- One side of a deliberately shortened lower leg on a walking robot, used to test how it copes with damage.
- It must end no more than 70 mm below the knee. The laboratory will ask for other lengths at a day's notice.
- Datum: knee axis, y upward. The plate lies on a servo disc 22 mm across with M2 threads, 3.5 mm deep, on a 16 mm circle at 0, 90, 180 and 270°. A boss of 7.8 mm stands 1.5 mm proud, with a 4.5 mm screw head 2.5 mm high on top of it.
- Two distance bars, tapped M3, join it to the opposite plate at (±14, −51).
- The knee servo can stall at 2.3 N m in either direction, and the joint must not work loose.
- Ten a year, used indoors.

New lengths at a day's notice point to a printer. The plate is ABS, 4.76 mm thick, printed flat and solid so that the beads run along its rails.

Friction under small screws on plastic fades, so the screws must carry the torque by their shanks. The four knee holes are drilled to 2.05 mm after printing. At stall each screw takes 2.3 / (4 × 0.008) = 72 N, which is 7.6 MPa on the plastic. Once the clamp has faded, a plain screw could still back out, so the screws are bought with a nylon locking patch; liquid threadlocker would craze the ABS. The central bore is 8.4 mm, loose on the boss, so that the fitted holes alone locate the plate. The horn's screw head disappears inside the thickness.

The plate is a lattice with two outer rails, about 8.6 mm wide where the M3 holes pass. It stops 62 mm below the knee. The rail ends are rounded at R3.5, so the stump has no sharp corners to catch on things, and the middle rib ends 5 mm higher. Above the knee the lattice rises into a crown, 46.5 mm high.

The model, in build123d:

```python
"""Short shin plate."""

from math import cos, radians, sin
from build123d import *

CLEAR = {2: 2.2, 2.5: 2.7, 3: 3.2}
HORN_CIRCLE = 16
HORN_HOLES = [(HORN_CIRCLE / 2 * cos(radians(a)), HORN_CIRCLE / 2 * sin(radians(a))) for a in range(0, 360, 45)]
ABS_T = 4.76
SHIN_END = 123
SHIN_OUTLINE = [(6, 46.5), (8.5, 44), (20, 12), (20, -20), (11.5, -119), (8, -SHIN_END)]
RIB = 2
CROWN_WINDOW = [(0, 33.5), (5.5, 37), (4, 41), (-4, 41), (-5.5, 37)]
UPPER_WINDOW = [(RIB, 17.5), (12.5, 17.5), (7, 33), (RIB, 29.5)]
KNEE_WINDOW = [(-11.5, -17.5), (0, -37), (11.5, -17.5)]
LONG_WINDOW = [(RIB, -42), (RIB, -93), (4, -93), (11.5, -26)]
KNEE_HOLES = HORN_HOLES[::2]
KNEE_FIT = 2.05
SHORT_BORE = 8.4
UPPER_SPACERS = [(s * 14, -51) for s in (1, -1)]
SHORT_END, SHORT_RIB_END, SHORT_R = 62, 57, 3.5


def flipped(points):
    return [(-x, y) for x, y in reversed(points)]


def symmetric(half):
    return flipped(half) + half


SHIN_WINDOWS = [CROWN_WINDOW, UPPER_WINDOW, flipped(UPPER_WINDOW), KNEE_WINDOW, LONG_WINDOW, flipped(LONG_WINDOW)]


def lattice():
    with BuildSketch() as shape:
        Polygon(*reversed(symmetric(SHIN_OUTLINE)), align=None)
        for window in SHIN_WINDOWS:
            Polygon(*window, align=None, mode=Mode.SUBTRACT)
    return shape.sketch


with BuildPart() as plate:
    with BuildSketch() as shape:
        add(lattice())
        split(bisect_by=Plane.XZ.offset(SHORT_END), keep=Keep.BOTTOM)
        with Locations((0, -SHORT_RIB_END)):
            Rectangle(3 * RIB, SHORT_END, align=(Align.CENTER, Align.MAX), mode=Mode.SUBTRACT)
        fillet(shape.vertices().group_by(Axis.Y)[0], SHORT_R)
    extrude(amount=ABS_T)
    Hole(SHORT_BORE / 2)
    with Locations(*KNEE_HOLES):
        Hole(KNEE_FIT / 2)
    with Locations(*UPPER_SPACERS):
        Hole(CLEAR[3] / 2)

result = plate.part
```
